In a small air regulator this piece passes the setting spring's force to the valve, and vents the outlet when the user lowers the pressure.

Its datum is the face that lies on the rubber diaphragm. The diaphragm is 0.8 mm thick, works in a 29 mm pocket and has a 5.4 mm hole that stretches over the piece. Above is a coil spring, 15 mm outside and 10.6 mm inside, with up to 224 N. Full force should balance about 4.5 bar.

Below is the valve stem, 3 mm in diameter with a ball end. With the valve shut, the ball's centre is 4 mm below the datum. The piece must seal on the ball even when tilted, and let air out upwards when it lifts off. It may push the stem down by 1 mm, then must stop on a fixed face 4.3 mm below the datum, with a 3.1 mm hole for the stem. 50,000 a year.

Balancing 224 N at 4.5 bar takes about 500 mm², or 25 mm effective diameter. In a 29 mm pocket that calls for a 21 mm disc, since the fold shares its load between the two edges.

A 6 mm stub reaches 3.3 mm below the disc, so it lands on the fixed face after 1 mm. A 45 degree cone in its end meets the ball on a circle at any tilt, and a 1.5 mm hole above the cone vents the air. A hollow hub, 10.2 mm across, centres the spring.

Acetal moulds all this in one shot and seals on the ball without rubber. The worst case is full spring with no air. The stub's end then bears about 16 MPa. Beside the stub, the 2 mm disc would see about 60 MPa if it bent as plain strips. The hub stiffens it, but creep with the setting left high must be tested.

The model, in CadQuery:

```python
"""Spring plate."""

import cadquery as cq

DIAPHRAGM_Z = 15
COLUMN_TOP = 11.5
VALVE_LIFT = 1
BALL_SEAT_D = 2.8
DIAPHRAGM_T = 0.8
DISC_D = 21
DISC_T = 2
STUB_D = 6


def turned(corners):
    """A piece that is one revolve of (radius, z) corners."""
    return cq.Workplane("XZ").polyline(corners).close().revolve(360, (0, 0, 0), (0, 1, 0))


STUB_Z = COLUMN_TOP + VALVE_LIFT

stub, r, vent = STUB_Z - DIAPHRAGM_Z - DIAPHRAGM_T, DISC_D / 2, 0.75

result = (
    turned([
        (vent, stub + BALL_SEAT_D / 2 - vent),
        (BALL_SEAT_D / 2, stub),
        (STUB_D / 2 - 0.4, stub),
        (STUB_D / 2 - 0.03, stub + 0.8),
        (STUB_D / 2, 0),
        (r, 0),
        (r - 0.05, DISC_T),
        (5.1, DISC_T),
        (4.9, DISC_T + 2),
        (3.3, DISC_T + 2),
        (3.2, DISC_T),
        (vent + 0.1, DISC_T),
    ])
    .edges("%CIRCLE").filter(lambda e: abs(e.radius() - 5.1) < 1e-4).fillet(0.3)
    .edges("%CIRCLE").filter(lambda e: abs(e.radius() - 3.2) < 1e-4).fillet(0.5)
)
```
